Under a robotic mower's floor, a steel blade shield moves up and down with the cutter. This part is the fixed guard round it. Datum: cutter axis; z = 0 is the floor's underside.

- Blade shield: 290 mm across. Its top moves between z = -11 and -46 mm.
- The floor has four bosses on radius 141, at 45° to the direction of travel.
- Behind the axis, the floor steps down by 24 mm at a distance of 155 mm.
- The caster tyres' tops are at z = -28. At z = -59 the tyres swing in to about 153 mm from the axis.
- Load: knocks from roots and stones, up to 3 J (18 kg at 0.58 m/s).
- Constant wet clippings; hosed off by the owner.
- 10,000 a year.

The shape is a flanged ring: a 4 mm flange against the floor and a skirt hanging from its outer edge. The skirt clears the moving shield by 3.5 mm at the top and 4.1 mm at the bottom.

How far down should it go? Down to the caster axles, the drafted skirt would reach a radius of 153.5 mm and leave the swinging tyres no clearance. I stop at z = -32, where the tyres are still well clear. The price is a gap at low cutting heights: with the cutter right down, the shield's top lies 14 mm below the skirt's edge.

Glass-filled polypropylene does not take up water and hoses clean. Its resistance to a 3 J knock on a cold day is to be tested. It is injection moulded with the parting line at the skirt's foot. The flange runs in to radius 133, which leaves 8 mm of material inside the screw centres, and four 4.6 mm holes take screws from below.

The model, in CadQuery:

```python
"""Protective shield."""

import cadquery as cq

CUT_R = 140
GUARD_T = 4
GUARD_SCREWS_R = 141

r = CUT_R + 8.5
guard = (
    cq.Workplane("XZ")
    .polyline([
        (GUARD_SCREWS_R - 8, 0),
        (r + 3.9, 0),
        (r + 4.5, -32),
        (r + 0.6, -32),
        (r, -GUARD_T),
        (GUARD_SCREWS_R - 8, -GUARD_T),
    ])
    .close()
    .revolve(360, (0, 0, 0), (0, 1, 0))
    .faces(">Z")
    .workplane(origin=(0, 0, 0))
    .polarArray(GUARD_SCREWS_R, 45, 360, 4)
    .hole(2 * 2.3)
)

result = guard
```
